- Purpose: a crossbar that stops the two side plates of a robot's pelvis twisting against each other. One sits in front of the hip drives and one behind.
- Datum: midpoint of the hip axis; x sideways, y away from the drives, z up.
- Side plates: inner faces at x ±74, with M5 clearance holes at y 62, z ±12 and a 5 mm dowel hole at y 62, z 0.
- Room: drive barrels reach y = 56; the body cover begins at y = 75.
- The rear bar also carries a motion sensor, 36 × 24 × 7 mm. Its 2 mm ears take M3 × 8 screws 28 mm apart.
- Load: when the hips push opposite ways at 330 N m, three crossmembers share it. Each end of this bar sees 1.8 kN up or down.
- Quantity: 100 a year, one design for both places.

With opposite forces at its ends the bar bends in an S. The end moment is 1.8 kN × 74 mm = 133 N m, so it needs depth in z. I take flat 7075-T6 bar, 36 mm high and 10 mm thick, from y = 57 to 67. That leaves 1 mm to the drives.

The ends are weakest, where the screw holes run in. With them taken out the section modulus is about 1,850 mm³, so the stress is 72 MPa. The screws stand 24 mm apart and see 5.5 kN each from the moment. A 5 mm dowel between them takes the shear.

A pocket 104 × 30 × 4 mm in the outer face saves weight where the moment is small, and it seats the sensor. The 6 mm floor matches the length of M3 × 8 screw left below the ears, so the tips end flush and cannot touch the drives. Milling, then tapping and reaming both ends, completes it.

The model, in build123d:

```python
"""Pelvis tie."""

from build123d import *

HIP_X = 83
PITCH = {2: 0.4, 3: 0.5, 4: 0.7, 5: 0.8, 6: 1, 8: 1.25}
DOWEL_GRIP = 0.02
NOSE = 1
RING = 8
RING_BACK = NOSE + RING
PELVIS_HALF = HIP_X - RING_BACK
BEAM_AT = 62
BEAM_T = 10
TIE_W = 36
MOUNT_SCREWS = [(BEAM_AT, -12), (BEAM_AT, 12), (18, BEAM_AT), (-18, BEAM_AT), (-BEAM_AT, 12), (-BEAM_AT, -12)]
MOUNT_DOWEL = 5
TIE_DOWEL_L = 12
IMU_PITCH = 28
TIE_POCKET = (104, 30, 4)
X, Y, Z = Vector(1, 0, 0), Vector(0, 1, 0), Vector(0, 0, 1)
CUT = Mode.SUBTRACT


def disc(d, *centres):
    with BuildSketch() as sketch:
        with Locations(*(centres or [(0, 0)])):
            Circle(d / 2)
    return sketch.sketch


def oblong(w, h, r=0, *centres, angle=0):
    with BuildSketch() as sketch:
        with Locations(*(centres or [(0, 0)])):
            if 2 * r >= min(w, h):
                SlotOverall(max(w, h), min(w, h), rotation=angle + 90 * (h > w))
            elif r:
                RectangleRounded(w, h, r, rotation=angle)
            else:
                Rectangle(w, h, rotation=angle)
    return sketch.sketch


def pad(axis, start, end, sketch, mode=Mode.ADD):
    """Extrudes a sketch between two stations of an axis. It is drawn in (y, z) for x, (x, z) for y and (x, y) for z."""
    plane, way = {"x": (Plane.YZ.offset(start), X), "y": (Plane.XZ.offset(-start), Y), "z": (Plane.XY.offset(start), Z)}[axis]
    return extrude(plane * sketch, amount=end - start, dir=way, mode=mode)


def pocket(axis, start, end, sketch):
    pad(axis, start, end, sketch, CUT)


def rods(spots, way, d, start, end):
    return [Solid.make_cylinder(d / 2, end - start, Plane(Vector(spot) + way * start, z_dir=way)) for spot in spots]


def drill(spots, way, d, depth, start=0):
    add(rods(spots, way, d, start, depth), mode=CUT)


def tap(spots, way, size, depth):
    """Blind threads, with the core hole three pitches deeper."""
    drill(spots, way, size, depth)
    drill(spots, way, round(size - PITCH[size], 1), depth + 3 * PITCH[size])


def dowel_seats(spots, way, d, depth, fit=-DOWEL_GRIP):
    """Blind holes for dowels, drilled deeper than they are reamed."""
    drill(spots, way, d + fit, depth)
    drill(spots, way, d - 0.2, depth + 2)


face = BEAM_AT + BEAM_T / 2
with BuildPart() as tie:
    pad("y", face - BEAM_T, face, oblong(2 * PELVIS_HALF, TIE_W))
    pocket("y", face - TIE_POCKET[2], face, oblong(*TIE_POCKET[:2], 6))
    pocket("y", face - BEAM_T, face, disc(3, (-IMU_PITCH / 2, 0), (IMU_PITCH / 2, 0)))
    for s in (-1, 1):
        tap([(s * PELVIS_HALF, y, z) for y, z in MOUNT_SCREWS if y == BEAM_AT], X * -s, 5, 11)
        dowel_seats([(s * PELVIS_HALF, BEAM_AT, 0)], X * -s, MOUNT_DOWEL, TIE_DOWEL_L / 2)

result = tie.part
```
